Needed: the piece that joins a motor shaft to the floating input of a gear unit, 4,000 a year.

The shaft is 8 mm with a 3 x 3 mm key. Two M3 set screws come with the motor, one opposite the key and one a quarter turn from it; they must be reachable from the front once everything is assembled.

The hub drives a coupling ring in front of its driving face. The ring's two rear lugs are 4.98 mm wide and 1.7 mm high, and lie from 9.7 to 14.5 mm off the axis, at right angles to the key. They slide by 0.3 mm each way. In front of the ring sits a cam with an 18.6 mm bore, in which the hub may move by 0.3 mm all round. A washer, 18.1 mm in the bore and 1 mm thick, lies on the cam 9.3 mm in front of the driving face. A standard circlip for an 18 mm shaft, 1 mm thick to GB/T 894.1, holds the stack.

Torque reaches 1.6 N m. There is room for 16.8 mm in front of the driving face.

The hub is a barrel with a disc at its rear, turned and reamed from quenched and tempered 42CrMo4 bar. No furnace follows, so bore and slots keep their size.

The 18 mm barrel suits washer and circlip and leaves the 0.3 mm in the cam. The disc is 29.5 mm across and 1.7 mm thick, so the coupling's lugs fill its depth. Its two slots are 5 mm wide, milled from the side, with floors 9.2 mm off the axis. That leaves 0.5 mm under the lugs for a slide of 0.3 mm.

The keyway is broached right through to 5.4 mm from the axis. The circlip groove, 17 mm across and 1.1 mm wide, leaves 0.05 mm between washer and circlip.

The hub is 18.5 mm long overall. The set screw holes lie 3 mm below its front end, beyond the circlip, where a key can reach them.

The part in FreeCAD (millimetres):

```python
"""Input hub. Its front is up; z = 0 is the disc's rear face, and the driving face lies at z = DISC_T."""

import math

import FreeCAD as App
import Part
from FreeCAD import Vector

LENGTH = 34
EDGE = 0.3  # chamfer of outside edges
SCREW_D = 3
HEAD_H = 3
CAM_W = 6.5
BOSS_H = 0.5
COLLAR_T = 0.8
HUB_D, HUB_L, HUB_EDGE = 18, 18.5, 0.4
SHAFT_D, KEY_W, KEY_TO = 8, 3, 5.4  # H7 bore, keyway for a DIN 6885 key 3 x 3
SET_SCREW_DOWN, SET_SCREW_ANGLES, SET_SCREW_SINK = 3, (180, 270), 3.8  # key and set screws come with the motor
DISC_D = 29.5
DISC_T = 1.7
SLOT_W, SLOT_FROM = 5, 9.2
END_PLAY = 0.05  # at each of the coupling's three sliding faces
SLIDER_T = 1.5 - 2 * END_PLAY
WASHER_T = 1
CLIP_T, CLIP_GROOVE_D, CLIP_GROOVE_W = 1, 17, 1.1  # GB/T 894.1 ring for an 18 shaft
Z_FLANGE = HEAD_H
Z_HUB = Z_FLANGE + LENGTH - HUB_L
Z_SLIDER = Z_HUB + DISC_T + END_PLAY
Z_CAM = Z_SLIDER + SLIDER_T + END_PLAY + COLLAR_T
Z_WASHER = Z_CAM + CAM_W + BOSS_H
Z_CLIP = Z_WASHER + WASHER_T + END_PLAY
CLIP_GROOVE_AT = Z_CLIP + CLIP_T - CLIP_GROOVE_W - Z_HUB


def face(points):
    return Part.Face(Part.makePolygon(points + points[:1]))


def turned(points):
    """The solid of revolution about Z of a closed profile."""
    return face(points).revolve(Vector(0, 0, 0), Vector(0, 0, 1), 360)


# disc and hub, with the groove for the clip
outline = [
    (0, 0),
    (DISC_D / 2 - EDGE, 0),
    (DISC_D / 2, EDGE),
    (DISC_D / 2, DISC_T - EDGE),
    (DISC_D / 2 - EDGE, DISC_T),
    (HUB_D / 2, DISC_T),
    (HUB_D / 2, CLIP_GROOVE_AT),
    (CLIP_GROOVE_D / 2, CLIP_GROOVE_AT),
    (CLIP_GROOVE_D / 2, CLIP_GROOVE_AT + CLIP_GROOVE_W),
    (HUB_D / 2, CLIP_GROOVE_AT + CLIP_GROOVE_W),
    (HUB_D / 2, HUB_L - HUB_EDGE),
    (HUB_D / 2 - HUB_EDGE, HUB_L),
    (0, HUB_L),
]
hub = turned([Vector(0, r, z) for r, z in outline])  # the seam lies in a slot

# bore, chamfered at both ends
bore = [
    (0, 0),
    (SHAFT_D / 2 + EDGE, 0),
    (SHAFT_D / 2, EDGE),
    (SHAFT_D / 2, HUB_L - EDGE),
    (SHAFT_D / 2 + EDGE, HUB_L),
    (0, HUB_L),
]
hub = hub.cut(turned([Vector(r, 0, z) for r, z in bore]))  # the seam lies in the keyway

# keyway
hub = hub.cut(Part.makeBox(KEY_TO, KEY_W, HUB_L, Vector(0, -KEY_W / 2, 0)))

# slots for the slider
flank = [(SLOT_W / 2, 0), (SLOT_W / 2, DISC_T - EDGE), (SLOT_W / 2 + EDGE, DISC_T)]
profile = flank + [(-x, z) for x, z in flank[::-1]]
slot = face([Vector(x, -SLOT_FROM, z) for x, z in profile]).extrude(Vector(0, -DISC_D / 2, 0))
hub = hub.cut(slot)
hub = hub.cut(slot.rotated(Vector(0, 0, 0), Vector(0, 0, 1), 180))

# set screws, with 90 degree countersinks
for angle in SET_SCREW_ANGLES:
    outward = Vector(math.cos(math.radians(angle)), math.sin(math.radians(angle)), 0)
    center = Vector(0, 0, HUB_L - SET_SCREW_DOWN)
    tip = center + outward * (HUB_D / 2 - SET_SCREW_SINK / 2)
    hub = hub.cut(Part.makeCylinder(SCREW_D / 2, HUB_D, center, outward))
    hub = hub.cut(Part.makeCone(0, SET_SCREW_SINK, SET_SCREW_SINK, tip, outward))

result = hub.removeSplitter()
Part.show(result)
```
